Each left wheel of a robotic mower has a black cap with three sunk fields between its spokes, and this coloured trim fills one of them; 60,000 are needed a year. Seen from outside, from the wheel's axis with x along the first spoke and the cap's face as zero, the field has a floor 3.5 mm deep and 2.5 thick, reaches a radius of 74.6 mm, and keeps 11.4 mm from the centre lines of spokes at 0 and 120 degrees. Both are taken to the sharp corner of floor and sides; the sides lean out by 40 degrees, and a 1.25 mm round fills that corner. Its floor has 3.2 mm holes for this trim at (56.2, 18.6) and (13.4, 60.8), two spare ones at (-12, 58) and (46, 42), since the right wheel takes the same cap with mirrored trims, and an opening up to 5 × 12 mm at radius 40 on the middle line that must be hidden. Sun, hosing and brushing grass act on it, at 35 rpm.

Nothing but grass loads this piece, so colour that lasts in the sun decides the material: ASA, moulded and left as it comes.

The outline follows the field 0.6 mm inside the floor's sharp corner, of which the round takes 0.58, so it just lies on the flat. The plate is 2.4 mm thick, so its face lies 1.1 mm below the cap's and the spokes take the knocks. The outer edge is bevelled by 0.9 mm.

Two 3 mm pins reach 2.5 mm down, through the floor and flush with its back, where they are welded. They stand 60 mm apart, one by the first spoke and one past the middle line, so it can't turn. A slot beside the second spoke goes right through and flares toward the face, which lets the black cap show. It stays clear of the opening at radius 40, which the plate covers. Its edge next to the spoke lies 20.5 mm from the spoke's centre line, because the spare hole at (-12, 58) reaches 20.2 mm; an edge at 20 mm would bare 0.2 mm of it. All faces open along the wheel's axis, so the mould has no slides.

The part in FreeCAD (millimetres):

```python
"""Left trim."""

import math
import FreeCAD as App
import Part
from FreeCAD import Vector

SPOKES = 3
SPOKE_HALF = 12
TRIM_R, TRIM_THICK, TRIM_DEPTH = 74, 2.4, 3.5
TRIM_SLOT = [(62, 20.5, 1), (62, 27, 1), (10, 27, 1), (12, 20.5, 4)]  # the cap's spare hole reaches 20.2
TRIM_PINS = [(-12, 58), (46, 42)]
CAP_THICK = 2.5


def outline(corners, grow=0.0, z=0.0):
    """The wire round corners (x, y, radius), moved outward by grow."""
    spots = [Vector(x, y, z) for x, y, _ in corners]
    bends = []
    for k, spot in enumerate(spots):
        come = (spot - spots[k - 1]).normalize()
        go = (spots[(k + 1) % len(spots)] - spot).normalize()
        turn = come.getAngle(go)
        right = Vector((come + go).y, -(come + go).x, 0).normalize()
        tip = spot + right * (grow / math.cos(turn / 2))
        radius = corners[k][2] + grow
        leg = radius * math.tan(turn / 2)
        bends.append((tip - come * leg, tip - right * (radius / math.cos(turn / 2) - radius), tip + go * leg))
    edges = []
    for bend, following in zip(bends, bends[1:] + bends[:1]):
        edges.append(Part.Arc(*bend).toShape())
        edges.append(Part.LineSegment(bend[-1], following[0]).toShape())
    return Part.Wire(edges)


def tiers(corners, *levels):
    """A solid through one outline at several levels (height, grow)."""
    return Part.makeLoft([outline(corners, grow, z) for z, grow in levels], True, True)


def polar(radius, angle, z=0.0):
    return Vector(radius * math.cos(angle), radius * math.sin(angle), z)


def sector(grow, z):
    """The outline of a trim between two spokes, the first of which runs along x."""
    half, radius, corner = SPOKE_HALF - grow, TRIM_R + grow, 4 + grow
    middle = math.pi / SPOKES
    quarter = math.pi / 2
    # centres of the three corner rounds
    lean = math.asin((half + corner) / (radius - corner))
    apex = polar((half + corner) / math.sin(middle), middle, z)
    first = polar(radius - corner, lean, z)
    last = polar(radius - corner, 2 * middle - lean, z)

    def bend(centre, start, end):
        return [centre + polar(corner, a) for a in (start, (start + end) / 2, end)]

    inner = bend(apex, 2 * middle + quarter, 3 * quarter)
    near = bend(first, -quarter, lean)
    far = bend(last, 2 * middle - lean, 2 * middle + quarter)
    return Part.Wire([
        Part.Arc(*inner).toShape(),
        Part.LineSegment(inner[-1], near[0]).toShape(),
        Part.Arc(*near).toShape(),
        Part.Arc(near[-1], polar(radius, middle, z), far[0]).toShape(),
        Part.Arc(*far).toShape(),
        Part.LineSegment(far[-1], inner[0]).toShape(),
    ])


def sector_tiers(*levels):
    return Part.makeLoft([sector(grow, z) for z, grow in levels], True, True)


def wheel_trim():
    top = TRIM_THICK - TRIM_DEPTH
    trim = sector_tiers((-TRIM_DEPTH, 0), (top - 0.8, 0), (top, -0.9))
    trim = trim.cut(tiers(TRIM_SLOT, (-TRIM_DEPTH - 1, 0), (1 - TRIM_DEPTH, 0), (top + 0.2, 4)))
    foot = -TRIM_DEPTH - CAP_THICK
    for x, y in TRIM_PINS:
        trim = trim.fuse(Part.makeCylinder(3 / 2, top - 1 - foot, Vector(x, y, foot)))
    return trim.removeSplitter()


# the left trim mirrors the right about the sector's middle
result = wheel_trim().mirror(Vector(0, 0, 0), polar(1, math.pi / SPOKES + math.pi / 2))
Part.show(result)
```
